With a switch's cover open, a pin on a swinging lever must stop anyone pushing the mechanism to ON. Distances are from the lever's inner face.
- The lever is 3 mm sheet with a 4.1 mm hole for the pin. The box wall is 0.15 mm behind it, so nothing may stand proud there.
- The pin blocks a spur of 3 mm sheet, whose faces lie 1.35 and 4.35 mm from the lever.
- In the blocking position, the spur's underside rests 3.3 mm above the pin's centre, and the pin must slip under it freely. On the way in, the pin's centre passes 2.9 mm from the spur's lower corner.
- With the cover shut, the pin's centre lies 3.6 mm outside the spur's round edge, which must swing past.
- A 50 N push acts 33 mm from the spur's axis and the pin 21 mm from it, so the pin takes 79 N.
- We use 1,500 a year, in dry rooms.

The spur needs a short round peg that it can land on and swing past. A stepped pin turned from S235 bar does that, and mild steel welds readily to the lever.

The body is 5 mm in diameter. That leaves 0.4 mm at the spur's corner as the pin swings in, 0.8 mm under the spur once it is there, and 1.1 mm beside the spur's edge when it swings out. It is 5 mm long, so it spans the spur's full thickness and stands 0.65 mm beyond.

A 4 mm spigot fits the lever's hole, and the step behind it seats on the lever's face. The spigot is 2.8 mm long in 3 mm sheet, which leaves a shallow recess for a plug weld that can be dressed flush, clear of the wall. Its end has a 0.3 mm chamfer. Pin and lever are zinc-plated together after welding.

Even with the load at the spur's far face, the spigot sees 79 x 4.35 / 6.3 mm³ = 55 MPa, well below the steel's 235.

CAD program (FreeCAD, mm):

```python
"""Blocking pin. Its free end is at z = 0 and the lever's inner face at z = 5; the spigot points up."""

import FreeCAD as App
import Part
from FreeCAD import Vector

THICK = 3
PILOT_L = THICK - 0.2
PIN_D = 4
BLOCK_D = 5


def stepped(*steps):
    """A round piece from z = 0 upward; each step is a diameter and a length."""
    cylinders = []
    z = 0
    for d, length in steps:
        cylinders.append(Part.makeCylinder(d / 2, length, Vector(0, 0, z)))
        z += length
    piece = cylinders[0].fuse(cylinders[1:]).removeSplitter().Solids[0]
    rims = [e for e in piece.Edges if isinstance(e.Curve, Part.Circle)]
    rims.sort(key=lambda e: e.CenterOfMass.z)
    return piece.makeChamfer(0.3, [rims[-1]])


BLOCK_STEPS = [(BLOCK_D, 5), (PIN_D, PILOT_L)]

result = stepped(*BLOCK_STEPS)
Part.show(result)
```
